A drone's propeller has two blades that swing on upright sleeves. Each sleeve is held at its foot by the hub, and needs equal support at its top. Please design that upper support.

It lies on the hub's flat top, which is 28 mm wide and 46 mm long, centred on the shaft. An M6 screw passes down the centre and two M5 screws 14 mm either side of it, on the long axis. The sleeves stand 37 mm from the centre on the same axis. They are 11.98 mm outside, rise 2.5 mm above the hub's top, end in a 0.3 mm chamfer, and have an M6 screw through them. A 24 mm washer round each sleeve bears on your part from below.

At full speed each sleeve's top pulls outward with 2.7 kN. Rain and fertiliser dust reach it. Quantity: 800 a year.

The two pulls are equal and opposite, so a flat strip from sleeve to sleeve carries them in plain tension. It is 102 mm long with round ends, 28 mm wide like the hub, and 4 mm thick.

The sleeves sit in 12 mm seats, 2.5 mm deep, bored from below; only a 6.3 mm hole for the screw goes on through. The sleeve thus bears on the plate and the screw only clamps. Between the sleeve's chamfer and the seat's lead-in, the bearing pressure is 2,700 N over 12 x 1.9 mm, about 120 MPa. Across the seat, 73 mm² remain, at 37 MPa. Both are comfortable in 7075.

The outline and clearance holes are cut by laser. The seats are bored on a mill afterwards, because their fit and spacing share the load between plate and hub. A 0.3 mm lead-in helps the sleeves in.

CAD program (CadQuery, mm):

```python
"""Hub plate."""

import cadquery as cq

SIDES = (1, -1)  # the plate's two ends, along x
CLEAR = {3: 3.4, 4: 4.5, 5: 5.5, 6: 6.6, 8: 9.0}

HUB_SCREW_X = 14  # the two M5 screws carry the motor's torque into the hub, either way round
PIVOT_X = 37
PIVOT_D = 12
HUB_W = 28
PLATE_Z = (110, 114)
PIVOT_PILOT, PIVOT_HOLE, PIVOT_LEAD = 2.5, 6.3, 0.3

pivots = [(s * PIVOT_X, 0) for s in SIDES]
hub_screws = [(s * HUB_SCREW_X, 0) for s in SIDES]

hub_plate_blank = (
    cq.Workplane("XY")
    .slot2D(2 * PIVOT_X + HUB_W, HUB_W)
    .pushPoints([(0, 0)])
    .circle(CLEAR[6] / 2)
    .pushPoints(pivots)
    .circle(PIVOT_HOLE / 2)
    .pushPoints(hub_screws)
    .circle(CLEAR[5] / 2)
    .extrude(PLATE_Z[1] - PLATE_Z[0])
)

plate = (
    hub_plate_blank
    .pushPoints(pivots)
    .circle(PIVOT_D / 2)
    .cutBlind(PIVOT_PILOT)
    .faces("<Z")
    .edges("%CIRCLE")
    .filter(lambda e: abs(e.radius() - PIVOT_D / 2) < 1e-4)
    .chamfer(PIVOT_LEAD)
)

result = plate
```
